This is the left half of a toy robot's ball head, which a child turns by hand, 45 degrees each way. Datum: the ball's centre; x to the robot's left, front −y, z up.

- Ball radius 42.8, shared with right half and face. The halves meet at x 0. Two 2.3 mm thread-forming screws come from the right at y 0, z ±6.2.
- Face: opening up to x 31.8, z −23.7 to 31.3, edges square to the ball. Its tabs hook behind the shell.
- Neck: a 12 mm stub on the z axis. The head rests on a 15 mm land at z −36.4. A rubber ring under a 15.4 mm flange presses down at z −29.6. A stop key, 2.4 wide, reaches 15 behind the axis and 1.55 up into the head.
- Ear dome: 25.8 across, seated at x 40.4. Two hooks, 4 wide, at y ±11.4, catch 6 further in.

Loads: 90 N upward on the whole head; drop 850 mm. 100,000 a year.

I mould the shell in ABS, 1.7 mm thick, and draw it along x. The neck's bore is split by the seam, so each half has an open half-bore that the mould releases without trouble.

The upward pull decides the inside. It reaches the shell where the ring presses, so a shelf about 2 mm thick lies there, and this half takes 45 N of the 90. Two upright webs, 2 mm thick and thinning to 1.3 at the seam, stand the shelf on the floor and tie it to the ball; under the rear one the stop key's sector leaves no floor for the first 11 mm from the seam, just where the ring presses. It remains the place I trust least, and it needs a pull test.

A sector cut in the floor lets the stop key sweep 45 degrees to this side. At the seam a lip 1.5 long enters the other half, and two bosses take the screws. The bosses are joined to the ear's floor by hollow columns.

Round the ear a ring stands out to x 45, so that fingers can't get under the dome's edge. Behind its floor are ledges for the hooks.

CAD program (CadQuery, mm):

```python
"""Left head shell."""

import math
import cadquery as cq

DRAFT = 0.6
SLOPE = math.tan(math.radians(DRAFT))
SHELL, WALL = 1.7, 1.6
SEAM_W, SEAM_DEPTH = 0.5, 0.25  # the fine line round the head at y 0
PILOT, PILOT_DEPTH, BOSS, WELL = 1.9, 7.4, 4.8, 5.2
SIDES = (1, -1)
RUN_FIT = 0.2
TOP_Z = 122
LIP_H = 1.5
STUB_D = 11.8
NECK_GRIP = 7.1
NECK_LAND_H = 0.3
STOP_W = 2.4
NECK_STOP_R = 15
RING_FITTED = 1.45
NECK_STUB_L = NECK_GRIP + RING_FITTED
NECK_TURN = 45
HEAD_R = 42.8
HEAD_Z = 158.7
HEAD_FLOOR = TOP_Z + NECK_LAND_H - HEAD_Z
EAR_R = 16.2
EAR_RING_X = 45
EAR_FLOOR_X = 40.4
EAR_DOME_R = 12.9
EAR_HOOK_R, EAR_HOOK_W, EAR_HOOK_T, EAR_BARB, EAR_CATCH = 11.4, 4, 1, 0.55, 6
HEAD_SCREWS, HEAD_LIP_IN, HEAD_LIP_T, HEAD_BEAD = [(0, s * 6.2) for s in SIDES], 1.15, 1, 7
FACE = [(0, 31.3), (10.7, 30.3), (19.7, 27.1), (26.3, 22.6), (29.8, 17.6), (31.7, 8.5), (31.8, -2), (30.3, -10.1), (27.3, -14.9), (20.4, -19.6), (11, -22.7), (0, -23.7)]


def both_halves(points):
    return points + [(-x, y) for x, y in points[-2:0:-1]]


def slab(y0, y1, z0, z1, start, end, taper=0):
    """A rectangle in y and z, extruded along x; it narrows by the taper from start to end."""
    return (
        cq.Workplane("YZ", origin=(start, 0, 0))
        .center((y0 + y1) / 2, (z0 + z1) / 2)
        .rect(y1 - y0, z1 - z0)
        .extrude(end - start, taper=taper)
    )


def rods(spots, start, end, d, d_end):
    """Round bosses or holes along x, d across at start and d_end at end."""
    way = cq.Vector(math.copysign(1, end - start), 0, 0)
    return cq.Workplane("XY").newObject(
        [cq.Solid.makeCone(d / 2, d_end / 2, abs(end - start), cq.Vector(start, y, z), way) for y, z in spots]
    )


def posts(spots, tip, root, d=BOSS):
    """Drafted bosses or wells, d across at the tip."""
    return rods(spots, tip, root, d, d + 2 * SLOPE * abs(root - tip))


def pilots(spots, mouth, end, d=PILOT):
    """Drafted holes for the screws to form their threads in."""
    return rods(spots, mouth, end, d, d - 2 * SLOPE * abs(end - mouth))


def polar(r, angle):
    return r * math.cos(math.radians(angle)), r * math.sin(math.radians(angle))


CENTRE = [(0, 0)]


def stub_d(back):
    """The stub's diameter so far back from its tip."""
    return STUB_D + 2 * SLOPE * back


NECK_BORE = stub_d(NECK_STUB_L) + RUN_FIT


def neck_sector(start, end):
    """What the neck's long key sweeps in the head's floor."""
    r = NECK_STOP_R + 0.4
    tip = -STOP_W / 2 / math.sin(math.radians(NECK_TURN))
    x, y = polar(3 * r, 90 - NECK_TURN)
    floor = cq.Workplane("XY", origin=(0, 0, start))
    return (
        floor.polyline([(0, tip), (x, y + tip), (-x, y + tip)]).close().extrude(end - start)
        .intersect(floor.circle(r).extrude(end - start))
        .union(floor.circle(NECK_BORE / 2).extrude(end - start))
    )


def face_cone(grow):
    """The face's outline, drawn out from the head's centre, so that its edge stands square to the ball."""
    flat = [(x / (depth := math.sqrt(HEAD_R ** 2 - x * x - z * z)), z / depth) for x, z in both_halves(FACE)]
    outlines = []
    for depth in (12, HEAD_R + 4):
        points = [cq.Vector(x * depth * grow, -depth, z * depth * grow) for x, z in flat]
        outlines.append(cq.Wire.assembleEdges([cq.Edge.makeSpline(points, periodic=True)]))
    return cq.Workplane(obj=cq.Solid.makeLoft(outlines, True))


def half_ball(r, floor, cap=None):
    """Half of the head, cut flat at the neck, and at the ear if it has a cap."""
    top = math.degrees(math.asin(cap / r)) if cap else 90
    below = (
        cq.Workplane("XZ")
        .polyline([(-1, floor - SLOPE), (r, floor + SLOPE * r), (r, -r - 1), (-1, -r - 1)])
        .close()
        .extrude(r, both=True)
    )
    return cq.Workplane("YZ").sphere(r, angle1=0, angle2=top).cut(below)


def head_lip():
    """The left shell's lip on the bead that carries it."""
    outer, inner = HEAD_R - HEAD_LIP_IN - 0.05, HEAD_R - HEAD_LIP_IN - HEAD_LIP_T
    return (
        cq.Workplane("YZ").circle(outer).extrude(HEAD_BEAD)
        .union(rods(CENTRE, 0, -LIP_H, 2 * outer, 2 * (outer - 0.05)))
        .cut(posts(CENTRE, HEAD_BEAD, -2 * LIP_H, 2 * (inner - SLOPE * HEAD_BEAD)))
        .cut(slab(-HEAD_R, HEAD_R, -HEAD_R, HEAD_FLOOR + 3.5, -HEAD_BEAD, HEAD_BEAD))
    )


ear_windows = slab(
    EAR_HOOK_R - EAR_HOOK_T - EAR_BARB - 0.3, EAR_HOOK_R + 0.1,
    -EAR_HOOK_W / 2 - 0.3, EAR_HOOK_W / 2 + 0.3,
    EAR_FLOOR_X - SHELL - 0.5, EAR_RING_X,
).mirror("XZ", union=True)

shelf, well_end = TOP_Z + NECK_GRIP - HEAD_Z, PILOT_DEPTH + 1.4

ledges = slab(
    EAR_HOOK_R + 0.1, EAR_HOOK_R + 1.8,
    -EAR_HOOK_W / 2 - 0.3, EAR_HOOK_W / 2 + 0.3,
    EAR_FLOOR_X - SHELL, EAR_FLOOR_X - EAR_CATCH, DRAFT,
).mirror("XZ", union=True)
room = (
    half_ball(HEAD_R - SHELL, HEAD_FLOOR + SHELL, EAR_FLOOR_X - SHELL)
    .cut(slab(-9.4, 9.4, shelf - 2.2, shelf + 0.25, 29, 0, DRAFT))  # carries the friction ring
    .cut(posts(HEAD_SCREWS, well_end, EAR_FLOOR_X, WELL + 2.6))
    .cut(posts(HEAD_SCREWS, 0, well_end))
    .cut(ledges)  # for the ear's hooks
)

webs = (
    slab(8, 10, HEAD_FLOOR + SHELL / 2, shelf + 5, 33, 0, DRAFT)
    .mirror("XZ", union=True)
    .intersect(cq.Workplane("YZ").sphere(HEAD_R - SHELL / 2))
)

ring = (
    cq.Workplane("XZ")
    .polyline([
        (EAR_FLOOR_X, EAR_DOME_R + 0.1),
        (EAR_RING_X, EAR_DOME_R + 0.2),
        (EAR_RING_X, EAR_R - 0.1),
        (EAR_FLOOR_X - 2.4, EAR_R + 0.1),
        (EAR_FLOOR_X - 2.4, 0),
        (EAR_FLOOR_X, 0),
    ])
    .close()
    .revolve(360, (0, 0, 0), (1, 0, 0))
    .faces(">X").edges(cq.selectors.RadiusNthSelector(0)).fillet(0.6)
    .faces(">X").edges(cq.selectors.RadiusNthSelector(-1)).fillet(1.8)
)

seam = (
    cq.Workplane("XY")
    .polyline([(SEAM_DEPTH - HEAD_R, 0), (-HEAD_R - SEAM_DEPTH, SEAM_W), (-HEAD_R - SEAM_DEPTH, -SEAM_W)])
    .close()
    .revolve(360, (0, 0, 0), (0, 1, 0))
)
ear_seat = cq.Workplane("YZ", origin=(EAR_FLOOR_X - 1, 0, 0)).circle(EAR_DOME_R + 1).extrude(EAR_RING_X - EAR_FLOOR_X + 1)
neck_bore = cq.Workplane("XY", origin=(0, 0, HEAD_FLOOR)).circle(NECK_BORE / 2).extrude(shelf + 1 - HEAD_FLOOR)
bore_lead = cq.Solid.makeCone(NECK_BORE / 2, NECK_BORE / 2 + 0.3, 0.5, cq.Vector(0, 0, shelf - 0.4))
edge_lead = (
    cq.Workplane("XZ")
    .polyline([(0, shelf - 0.45), (1.4, shelf + 0.1), (0, shelf + 0.1)])
    .close()
    .extrude(8.1, both=True)
)

shell = (
    half_ball(HEAD_R, HEAD_FLOOR)
    .cut(seam)
    .cut(ear_seat)
    .union(ring)
    .cut(room)
    .union(head_lip())
    .cut(face_cone(1.005))
    .cut(posts(HEAD_SCREWS, well_end + WALL, EAR_RING_X, WELL))
    .cut(pilots(HEAD_SCREWS, 0, PILOT_DEPTH + 1.4))
    .cut(ear_windows)
    .union(webs)  # two beams that stand the shelf on the floor and tie it to the ball
    .cut(neck_sector(HEAD_FLOOR - 1, HEAD_FLOOR + SHELL + 0.25))
    .cut(neck_bore)
    .cut(bore_lead)  # with the next, leads the shelf under the friction ring
    .cut(edge_lead)
)

result = shell
```
